Design the wheel that drives one track of a table robot directly from a micro servo. Distances along the axle start at the chassis side wall.

The servo's plastic two-arm horn stands from 0 to 4 mm: hub 7 mm across, arms 1.5 mm thick at its outer end, tapering from 6 mm at the centre to 4 mm near the tips, 32 mm long but free to be cut. A 2 x 10 mm pan-head screw on the axis enters the servo shaft, whose end is at 2.8 mm; its hole is 6 mm deep.

The track's middle is at 10.3 mm. Its links are 16 mm wide, 4 mm thick and 12.5 mm between pins, with diamond windows 7.2 mm across the corners. Pin heads are 2.5 mm across and overhang the links. Treads reach 4.3 mm beyond the pin line, and the axle is 20.6 mm above the table.

Stall torque is 0.13 N m; a leaning hand adds 11 N. Indoors, 200 a year.

Axle height less tread leaves a pitch radius of 16.3 mm, and 12.5 mm links close on that with eight to a turn. The drum therefore has eight flats, each with a pyramid tooth 6.6 mm across its base and 3.6 mm high.

Flanges 29.6 mm across guide the links with 0.5 mm a side and let the pin heads pass 0.3 mm above their rims. The wheel is PLA, printed inner flange down. The outer flange grows from a cone, which also guides links in.

The full horn is longer than the wheel's diameter, so it is cut to 21 mm and pushed into a pocket with 0.1 mm on its flanks. Stall loads each arm with about 0.13 / (2 x 0.008) = 8 N. Two small steps let the pocket's roof bridge round the screw hole. The screw head sits on 3.4 mm of hub, leaving 5.4 mm of screw in the shaft. Four spokes brace the dished face.

The part in build123d (millimetres):

```python
"""Drive wheel. z = 0 is its inner face, 0.6 mm out from the chassis side wall.
TRACK_X, WHEEL_X, SERVO_X and HORN_X are measured from the robot's middle, 33 mm inside that wall."""

import math
from build123d import *

FIT = 0.2  # a side, between a print and what is pushed into it
LEAD_IN = 0.4
PITCH = 12.5  # pin to pin, with the hinges' play pulled out
LINK_W = 16
LINK_T = 4
TRACK_X = 43.3
TEETH = 8
STEP = 360 / TEETH
PITCH_R = PITCH / 2 / math.sin(math.radians(STEP / 2))
LINK_R = PITCH_R * math.cos(math.radians(STEP / 2))  # to a link's middle
DRUM_PLAY = 0.05
DRUM_R = LINK_R - LINK_T / 2 - DRUM_PLAY  # to the flats, on which the links lie
DRUM_W = LINK_W + 1
FLANGE_D, INNER_CONE, OUTER_CONE = 29.6, 0.4, 1.4  # the cones guide the links in, and the pins' heads pass over the rims
WHEEL_X, WHEEL_W = 33.6, 20  # inner face, width
TOOTH_BASE, TOOTH_TOP, TOOTH_H = 6.6, 2.4, 3.6
DISH_D, DISH_DEPTH, HUB_D, SPOKE_T, WEB_T = 23, 5, 9.6, 1.2, 5.2
BODY_W = 66
TOWER_TOP = 26
SERVO_X = BODY_W / 2 - FIT - TOWER_TOP  # the case's bottom
HORN_L = 32
HORN_HUB_D = 7
HORN_TIP_D = 4
HORN_H = 4
HORN_HOLES = [4.5 + 2 * k for k in range(6)]
HORN_CUT_L = 2 * HORN_HOLES[3]  # both arms are snipped off through their fourth holes
HORN_FIT, HORN_END_ROOM = 0.1, 0.5  # a side: a push fit on the arms' flanks, and room for the cut ends
HORN_X = SERVO_X + TOWER_TOP + FIT
HORN_TOP = HORN_X + HORN_H - WHEEL_X  # in the wheel
BRIDGE_STEP = 0.4
CENTRE_WEB = 3.4
CENTRE_HEAD_HOLE = 5.6
SCREW_HOLE = 2.4
LOW = (Align.CENTER, Align.CENTER, Align.MIN)


def wheel_blank():
    """Flanged eight-sided drum with a pyramid tooth on each flat; z = 0 faces the body."""
    middle, rim, core = TRACK_X - WHEEL_X, FLANGE_D / 2, DRUM_R - FIT / 2
    low, high = middle - DRUM_W / 2, middle + DRUM_W / 2
    with BuildPart() as wheel:
        with BuildSketch(Plane.XZ):
            Polygon((0, 0), (rim, 0), (rim, low - INNER_CONE), (core, low), (core, high), (rim, high + OUTER_CONE), (rim, WHEEL_W), (0, WHEEL_W), align=None)
        revolve(axis=Axis.Z)
        with BuildSketch(Plane.XY.offset(low - INNER_CONE)):
            RegularPolygon(DRUM_R, TEETH, major_radius=False, rotation=STEP / 2)
        extrude(amount=INNER_CONE + DRUM_W + OUTER_CONE)
        with BuildPart(mode=Mode.PRIVATE) as tooth:
            for out, across in ((DRUM_R, TOOTH_BASE), (DRUM_R + TOOTH_H, TOOTH_TOP)):
                with BuildSketch(Plane((out, 0, middle), x_dir=(0, 1, 0), z_dir=(1, 0, 0))):
                    RegularPolygon(across / 2, 4)
            loft(ruled=True)
        with PolarLocations(0, TEETH):
            add(tooth.part)
        # Dished outer face, hub and four spokes
        with BuildSketch(Plane.XY.offset(WEB_T)):
            Circle(DISH_D / 2)
            Circle(HUB_D / 2, mode=Mode.SUBTRACT)
            with PolarLocations(0, 2, angular_range=180):
                Rectangle(DISH_D + 1, SPOKE_T, mode=Mode.SUBTRACT)
        extrude(amount=WHEEL_W, mode=Mode.SUBTRACT)
        with Locations((0, 0, WHEEL_W - DISH_DEPTH)):
            Cylinder(DISH_D / 2, WHEEL_W, align=LOW, mode=Mode.SUBTRACT)
    return wheel.part


def horn_outline(gap, plane):
    with BuildSketch(plane) as outline:
        reach = (HORN_L - HORN_TIP_D) / 2
        Circle(HORN_HUB_D / 2 + gap)
        Polygon(*[(x, way * (w / 2 + gap)) for way in (-1, 1) for x, w in ((way * reach, HORN_TIP_D), (0, HORN_HUB_D - 1), (-way * reach, HORN_TIP_D))], align=None)
        with Locations((-reach, 0), (reach, 0)):
            Circle(HORN_TIP_D / 2 + gap)
    return outline.sketch


with BuildPart() as wheel:
    add(wheel_blank())
    # Pocket for the servo's horn and the centre screw's hole
    with BuildSketch():
        add(horn_outline(HORN_FIT, Plane.XY))
        Rectangle(HORN_CUT_L + 2 * HORN_END_ROOM, HORN_L, mode=Mode.INTERSECT)
    extrude(amount=HORN_TOP, mode=Mode.SUBTRACT)
    chamfer(wheel.faces().sort_by(Axis.Z)[0].inner_wires()[0].edges(), LEAD_IN)
    # Two steps let the pocket's roof bridge round the hole
    with Locations((0, 0, HORN_TOP)):
        Box(SCREW_HOLE, HORN_HUB_D, BRIDGE_STEP, align=LOW, mode=Mode.SUBTRACT)
        Box(SCREW_HOLE, SCREW_HOLE, 2 * BRIDGE_STEP, align=LOW, mode=Mode.SUBTRACT)
    with Locations((0, 0, WHEEL_W)):
        CounterBoreHole(SCREW_HOLE / 2, CENTRE_HEAD_HOLE / 2, WHEEL_W - HORN_TOP - CENTRE_WEB)

result = wheel.part
```
